Closes the motor of a robot joint and carries what sits above it. Datum: the plate's outer face, z = 0, on the motor's axis.

- Motor case: bore 100.05, outside 114, end face at z = -5, six M3 threads on a 107 circle from 30°.
- Rotor bearing 37 x 25 x 7, from z = -9 to -2. It must slide as the shaft warms, pushed by a wave washer, 36.6 x 31 and 1 high, with 60 N.
- The winding's top is at z = -7, between radii 38.8 and 47.5.
- A brake collar, 28.5 across, turns in the middle.
- On top: three M3 standoffs at radius 32 (60°, 180°, 300°), and a brake solenoid with two M3 screws, 31 out and 7 to each side of the 120° line. Its pin takes 276 N sideways.
- Motor leads: a bush for a 6.5 mm hole, at radius 45.75, 240°.
- 80 a year.

Everything that matters here is concentric, so the plate is turned from 6061 and then drilled in a jig.

A step 100 across and 1 deep centres it in the motor case with 0.025 a side. The rim on the case is 5 thick and the plate inside it 6, which keeps 1 mm to the winding.

The bearing needs more depth than that, so a hub of 42 mm reaches down to z = -9, inside the ring of the winding. Its bore is 37.04, which lets the outer ring slide. At the top a lip 1 mm thick narrows the bore to 34.04: it backs the wave washer and still clears the brake collar.

The five M3 threads for standoffs and solenoid go through the full 6 mm, twice the screw's diameter, because the brake pin's 276 N ends in two of them. Six clearance holes hold the plate to the case, and a 6.5 mm hole takes the leads' bush.

The part in FreeCAD (millimetres):

```python
"""Large end plate. Closes the motor and carries brake and board; the rear rotor bearing slides in it against a wave washer.

Drawn where it sits in the joint: the outer face, z = 0 in the brief, is at z = 129.3 here."""

import math
import FreeCAD as App
import Part
from FreeCAD import Vector

FIT = 0.02
HUB_Z = 6.5
REAR_BEARING = (25, 37, 7)  # 6805
PLATE_T, PLATE_RIM_T, PLATE_LIP = 6, 5, 1
BEARING_SPRING = (31, 36.6, 1)
STANDOFF_R, STANDOFF_ANGLES = 32, (60, 180, 300)
SOLENOID_ANGLE = 120
SOLENOID_SCREWS = (31, 7)
LEAD_ANGLE = 240

lead_hole = 6.5
bearing = (139, 106, 22, 48, 112)  # outer diameter, inner ring's diameter, width, pilots' diameters for output flange and gear case
spline = (110, 14, 81.3, 23.8, 85)  # outer diameter, width, pitch diameter, cup length, pilot diameter
motor = (100, 28, 6, 75, 62, 2.5)  # outer diameter, stack, end winding, air gap diameter, rotor bore, bare rim
case_r = 57
floor = 15

inner_top = HUB_Z + bearing[2]
spline_z = inner_top + spline[3]
motor_z = spline_z + spline[1]
stack_z = motor_z + floor + 1 + motor[2]
plate_top = stack_z + motor[1] + motor[2] + 1 + PLATE_T
rear_z = plate_top - PLATE_LIP - BEARING_SPRING[2] - REAR_BEARING[2]
plate_r = (motor[0] / 2 + case_r) / 2
lead_r = (motor[0] - lead_hole) / 2 - 1

CLEAR = {3: 3.4, 4: 4.5, 5: 5.5, 6: 6.6, 8: 9, 10: 11, 12: 13.5}


def drilled(at, d):
    """A hole down through the plate from its outer face."""
    return Part.makeCylinder(d / 2, PLATE_T + 2, at - Vector(0, 0, PLATE_T + 1))


def polar(r, angle, z=0):
    return Vector(r * math.cos(math.radians(angle)), r * math.sin(math.radians(angle)), z)


def circle_of(pcd, count, z=0, start=0):
    return [polar(pcd / 2, start + 360 * k / count, z) for k in range(count)]


def half_section(*points):
    """Half the section of a round piece, from (radius, z) corners; a third number chamfers that corner."""
    outline = [Vector(r, 0, z) for r, z in chamfered(points)]
    return Part.Face(Part.makePolygon(outline + outline[:1]))


def chamfered(points):
    out = []
    for k, (r, z, *size) in enumerate(points):
        for a, b, *_ in (points[k - 1], points[(k + 1) % len(points)]) if size else ():
            f = size[0] / math.hypot(a - r, b - z)
            out.append((r + (a - r) * f, z + (b - z) * f))
        out += [] if size else [(r, z)]
    return out


def plate_screw_places(z):
    return circle_of(2 * plate_r, 6, z, 30)


def solenoid_screw_places(z):
    turn = App.Rotation(Vector(0, 0, 1), SOLENOID_ANGLE)
    return [turn.multVec(Vector(SOLENOID_SCREWS[0], k * SOLENOID_SCREWS[1], z)) for k in (-1, 1)]


def end_plate_bores():
    threads = [polar(STANDOFF_R, a, plate_top) for a in STANDOFF_ANGLES] + solenoid_screw_places(plate_top)
    return ([drilled(p, CLEAR[3]) for p in plate_screw_places(plate_top)] + [drilled(p, 3) for p in threads]
            + [drilled(polar(lead_r, LEAD_ANGLE, plate_top), lead_hole)])


seat, pilot, rim, low = REAR_BEARING[1] / 2 + FIT, motor[0] / 2, plate_top - PLATE_RIM_T, plate_top - PLATE_T
section = half_section((seat, rear_z, 0.3), (seat + 2.5, rear_z, 0.3), (seat + 2.5, low), (pilot, low, 0.3), (pilot, rim), (case_r, rim), (case_r, plate_top, 0.4),
                       (seat - 1.5, plate_top), (seat - 1.5, plate_top - PLATE_LIP), (seat, plate_top - PLATE_LIP))
plate = section.revolve(Vector(0, 0, 0), Vector(0, 0, 1), 360)
plate = plate.cut(end_plate_bores())

result = plate
Part.show(result)
```
